Steel brackets for a gearbox and some switches are screwed to the side of an aluminium boom tube. The tube is 90 × 90 mm with a 3 mm wall and 6 mm outside corner radii, too thin to hold threads. Design one piece that gives each bracket its fixing.

Each place takes two M8 screws, 50 mm apart. They come through 8 mm of bracket and are 16 mm long; the tube has 9 mm holes behind them. At two places the pair stands upright, centred on a line 45 mm above the tube's underside. At the other two it lies along the tube, 67 mm above the underside. A 4 mm switch lead runs behind one bracket, so brackets must stand at least 6 mm off the tube. Allow 200 N on each screw. Eight pieces a year.

Threads cut in the 3 mm wall would have little more than two turns. A welded pad of 6061-T6, 8 mm thick, gives an M8 more than six, and 8 mm is also what a 16 mm screw has left after the bracket. It holds the bracket far enough off for the lead.

The same pad has to fit both ways round. Between its corner radii the tube side is flat for 78 mm, so the pad is 76 mm long: placed upright it stays on the flat with 1 mm at each end. It is 32 mm wide, so lying along the tube its upper edge also stays below the radius.

The blank is laser-cut, and the two holes are drilled and tapped in a jig. Each has 9 mm of metal to the pad's end.

The model, in FreeCAD:

```python
"""Side pad."""

import FreeCAD as App
import Part
from FreeCAD import Vector

FLAT_T = 8  # the pad's thickness
PAD_HOLES = 50
UP = Vector(0, 0, 1)


def drill(shape, points, way, d, depth):
    """Holes of diameter d, from each point along way."""
    return shape.cut([Part.makeCylinder(d / 2, depth, p, way) for p in points])


w, h = PAD_HOLES + 26, 32
t = FLAT_T
r = 3

piece = Part.makeBox(w, h, t, Vector(-w / 2, -h / 2, 0))
upright = [
    e for e in piece.Edges
    if e.BoundBox.ZLength > t / 2
]
piece = piece.makeFillet(r, upright)
piece = drill(piece, [Vector(s * PAD_HOLES / 2, 0, 0) for s in (-1, 1)], UP, 8, t)

result = piece
Part.show(result)
```
